We need the rotating hub between a gearmotor and a 150 mm drive wheel, 24 a year, for dry indoor use. The wheel's load must not reach the motor shaft.

All positions are along the axle from the mounting arm's outer face, positive outward.
- Two 6804 bearings (20 × 32 × 7 mm) in a fixed housing, at 2 to 9 and 46 to 53 mm. The housing ends at 53.
- Motor shaft: 12 mm, ending at 24. Its 4 mm wide key runs from −2 to 23 and reaches 7.5 mm from the axis. The motor's boss ends at −5.
- Wheel: its web's inner face is at 64, with a 24.1 mm centre hole and four M5 screws on a 34 mm circle. The web is 6 mm thick.

Torque peaks at 14 N m. The tyre may carry 430 N, acting at 67.

A sleeve that runs in the two bearings and slips over the motor shaft separates load from torque. The bore is 12.1 mm, so the shaft floats and only the key drives.

The key settles the material. 14 N m at 6.8 mm radius is 2,060 N on about 30 mm² of flank, or 68 MPa, repeated at every start. C45 steel takes that with a wall that still fits inside a 20 mm bearing.

Both seats are turned in one chucking so that they share an axis. The outer bearing stops against a 23 mm collar, which touches only its inner ring; a circlip holds the inner one. Past the key the bore opens to 16.5 mm, so the broach cuts only 29 mm. Bending at the outer seat is 430 × 17.5 / 421 = 18 MPa.

A 44 × 8 mm flange takes the M5 threads, and a 24 mm pilot centres the wheel.

The model, in build123d:

```python
"""Wheel hub. A sleeve that runs in the housing's two bearings."""

import math
from types import SimpleNamespace as Sizes
from build123d import *

BEARINGS = {"625": (5, 16, 5), "688": (8, 16, 5), "6804": (20, 32, 7), "6810": (50, 65, 7)}
CLIP_20 = (19, 1.3, 1.2, 2.6)  # DIN 471: groove, its width, thickness, rim
LEAD_IN = 0.5
SEAT = 0.01
TAIL_PLAY, RELIEF = 0.05, 0.2  # off a shaft's diameter before and between its bearing seats
WHEEL = Sizes(d=150, width=34, rim=126, web=6, x=245, bolts=34)
MOTOR = Sizes(square=80, gearbox=55, length=160, brake=30, holes=66, offset=15, boss=(32, 3), shaft=12, shaft_length=32, x=170, lever=(12, 4), eye=70)
KEY = Sizes(w=4, length=25, seat=2.5, z=18.5)  # DIN 6885 A 4 x 4 x 25
SWING = Sizes(t=8, pivot=(-120, 63), boss=17, low=46, top=134, heel=(44, 93), heel_top=96, droop=5, bump=5)
AXLE = Sizes(name="Wheel", bearing="6804", plate=SWING.t, body=40, length=53, sunk=10, flange=(64, 6), bolts=(4, 4, 52), tapped=False, clip=CLIP_20)  # z = 0 is the arm's outer face
HUB = Sizes(tail=-3, bore=12.1, bore_length=29, relief=16.5, flange=(44, 8), pilot=(24, 5))  # the motor's shaft has play in the bore, and gives only torque


def level(z):
    return Plane.XY.offset(z)


def polar(radius, degrees):
    return radius * math.cos(math.radians(degrees)), radius * math.sin(math.radians(degrees))


def ring_of(count, diameter):
    return [polar(diameter / 2, (k + 0.5) * 360 / count) for k in range(count)]


def outline(corners, inset=0):
    """The face inside these corners, or inset from them all round."""
    if inset:
        turn = sum(a[0] * b[1] - a[1] * b[0] for a, b in zip(corners, corners[1:] + corners[:1]))
        corners = shifted([corners[-1], *corners, corners[0]], math.copysign(inset, turn))[1:-1]
    with BuildSketch() as sketch:
        Polygon(*[c[:2] for c in corners], align=None)
        for u, v, *radius in corners:
            if radius and radius[0]:
                fillet(sketch.vertices().sort_by_distance((u, v, 0))[0], radius[0])
    face = sketch.face()
    return face if face.normal_at().Z > 0 else -face


def oblong(width, height, radius=0, at=(0, 0)):
    return [(at[0] + u * width / 2, at[1] + v * height / 2, radius) for u, v in ((-1, -1), (1, -1), (1, 1), (-1, 1))]


def shifted(path, t):
    """The path that runs t to the left of this one, with concentric bends."""
    points = [Vector(*c[:2]) for c in path]
    lefts = [Vector(0, 0, 1).cross(b - a).normalized() for a, b in zip(points, points[1:])]
    result = []
    for corner, point, before, after in zip(path, points, [lefts[0], *lefts], [*lefts, lefts[-1]]):
        moved = point + (before + after) * (t / (1 + before.dot(after)))
        result.append((moved.X, moved.Y, corner[2] - t * math.copysign(1, before.cross(after).Z) if len(corner) > 2 and corner[2] else 0))
    return result


def prism(plane, corners, depth, mode=Mode.ADD, centred=False):
    """Extrudes an outline from the plane."""
    extrude((plane.offset(-depth / 2) if centred else plane) * outline(corners), amount=depth, dir=plane.z_dir, mode=mode)


def bosses(plane, points, diameter, depth, mode=Mode.ADD):
    with BuildSketch() as sketch:
        with Locations(*points):
            Circle(diameter / 2)
    extrude([plane * face for face in sketch.faces()], amount=depth, dir=plane.z_dir, mode=mode)


def holes(plane, points, diameter, depth):
    bosses(plane, points, diameter, depth, Mode.SUBTRACT)


def turned(profile, plane=Plane.XY, mode=Mode.ADD):
    """Revolves a profile of (radius, height) about the plane's normal."""
    revolve(plane.location * Plane.XZ.location * outline(profile), Axis(plane.origin, plane.z_dir), mode=mode)


def ring_d(bearing):
    """Outside diameter of a bearing's inner ring."""
    bore, outside, _ = BEARINGS[bearing]
    return round(bore + 0.32 * (outside - bore), 1)


def collar_d(bearing):
    """A shoulder that touches only the inner ring."""
    return math.floor(ring_d(bearing))


ARM_FACE = MOTOR.x + SWING.t


def clip_groove(clip, z):
    """Cuts the groove of a circlip that bears upward at z."""
    groove, width, _, _ = clip
    turned(oblong(4, width, 0, (groove / 2 + 2, z - width / 2)), mode=Mode.SUBTRACT)


HUB_FACE, KEYWAY = WHEEL.x - WHEEL.web / 2 - ARM_FACE, MOTOR.shaft / 2 + 1.8


def hub_profile():
    h, c, (rim, t), (pilot, proud) = HUB, LEAD_IN, HUB.flange, HUB.pilot
    collar, web, end, step = collar_d(AXLE.bearing) / 2, HUB_FACE - t, HUB_FACE + proud, h.tail + h.bore_length
    return [(h.bore / 2 + c, h.tail), *seats(AXLE, h.tail), (collar, AXLE.length), (collar, web), (rim / 2 - c, web), (rim / 2, web + c), (rim / 2, HUB_FACE), (pilot / 2, HUB_FACE), (pilot / 2, end - c), (pilot / 2 - c, end),
            (h.relief / 2, end), (h.relief / 2, step), (h.bore / 2, step), (h.bore / 2, h.tail + c)]


def lower_seat(j):
    """Where the lower bearing begins."""
    return j.sunk - j.plate


def seats(j, tail):
    """A shaft's outside from its tail to its collar: it is tight only where the two bearings sit."""
    d, _, width = BEARINGS[j.bearing]
    c, loose, tight, relieved, lower, upper = LEAD_IN, (d - TAIL_PLAY) / 2, (d + SEAT) / 2, (d - RELIEF) / 2, lower_seat(j), j.length - width
    return [(loose - c, tail), (loose, tail + c), (loose, lower - 1), (tight, lower), (tight, lower + width), (relieved, lower + width + 1), (relieved, upper - 1), (tight, upper), (tight, j.length)]


with BuildPart() as hub:
    turned(hub_profile())
    clip_groove(AXLE.clip, lower_seat(AXLE))
    prism(level(HUB.tail), oblong(KEYWAY, KEY.w, 0, (KEYWAY / 2, 0)), HUB.bore_length, Mode.SUBTRACT)
    holes(level(HUB_FACE), ring_of(4, WHEEL.bolts), 5, -HUB.flange[1])

result = hub.part
```
